In a robot's forearm, a 200 W servo drives the wrist by a toothed belt, and this part holds the motor and lets the belt be tensioned. The motor has a 60 mm square flange, a 50 mm pilot 2.5 mm high and four M4 threads on a 70 mm circle; it hangs through a 68 x 64 mm opening in the floor of a milled pocket, 110 mm along the arm by 70 mm across with 8 mm corners and 9 mm deep, with M4 threads at ±46 mm along and ±13 mm across from the motor's axis. The belt pulls along the arm with up to about 120 N, its own tension included, and 120 are wanted a year.

The motor must slide along the arm and then stay put. A flat plate does both: 108 x 68 mm with 8 mm corners, so the 110 mm pocket lets it move 1 mm each way, and its ends rest on 20 mm of pocket floor beyond the opening.

The four outer holes are slots, 7 mm along the arm by 5 mm across. One slackens their M4 screws, pulls the belt tight and locks them. A 7 mm cap head alone bears on only 1 mm of plate at each side of the slot, about 9 mm²: fully tightened to 4 kN it would press with some 450 N/mm², and the alloy yields at about 276. So each of these four screws has an M4 washer, 9 mm across and 0.8 mm thick, under its head, which brings that down to about 120 N/mm². The heads then stand 0.8 mm out of the pocket, still 4.7 mm short of the belt. The motor's own screws have round 5 mm holes, and its pilot has 0.3 mm of play all round in a 50.6 mm hole; the belt's tension sets the position, so a close fit would serve nothing.

Aluminium 6061-T6 of 5 mm is stiff enough for 120 N and keeps weight off the forearm. Every feature goes straight through and none needs a fine tolerance, so the plate is finished by the laser alone.

The part in build123d (millimetres):

```python
"""Pitch motor plate."""

import math
from typing import NamedTuple
from build123d import *

CENTRE = ((0, 0),)
CLEAR = {3: 3.4, 4: 4.5, 5: 5.5, 6: 6.6, 8: 9, 10: 11, 12: 13.5, 16: 17.5}


def polar(radius, angle):
    return radius * math.cos(math.radians(angle)), radius * math.sin(math.radians(angle))


def ring(pcd, count, start=0):
    return tuple(polar(pcd / 2, start + 360 * k / count) for k in range(count))


def corners(w, h, x=0, y=0):
    return tuple((x + i * w / 2, y + j * h / 2) for i, j in ((-1, -1), (1, -1), (1, 1), (-1, 1)))


class Servo(NamedTuple):
    """AC servo with brake and absolute encoder: flange face on z = 0, shaft toward +z."""
    flange: float
    lip: float
    stator: float
    brake: float
    encoder: float
    pilot: float
    pcd: float
    screw: int
    shaft: float
    reach: float
    tapped: bool = False
    through: bool = False  # a small motor with plain holes in its flange


BELT_SERVO = Servo(60, 7, 60, 25, 20, 50, 70, 4, 14, 25, True)  # J4 and J5


def motor_holes(servo, turn=0):
    return ring(servo.pcd, 4, 45 + turn)


J5_PLATE = (108, 68, 8)
J5_PLATE_T = 5
J5_PLATE_HOLES = corners(92, 26)  # slots; each M4 screw has a 9 mm washer under its head


def holes(size, spots=CENTRE):
    """Cuts round holes of a diameter, or windows (width, height, radius), out of the sketch that is being drawn."""
    with Locations(*spots):
        if isinstance(size, tuple):
            RectangleRounded(size[0], size[1], min(size[2], min(size[:2]) / 2 - 0.001), mode=Mode.SUBTRACT)
        else:
            Circle(size / 2, mode=Mode.SUBTRACT)


TENSION = 2  # the slots let each belt motor slide so far

with BuildPart() as plate:
    with BuildSketch():
        RectangleRounded(*J5_PLATE)
        holes(BELT_SERVO.pilot + 0.6)
        holes(CLEAR[4] + 0.5, motor_holes(BELT_SERVO))
        holes((CLEAR[4] + 0.5 + TENSION, CLEAR[4] + 0.5, 3), J5_PLATE_HOLES)
    extrude(amount=J5_PLATE_T)

result = plate.part
```
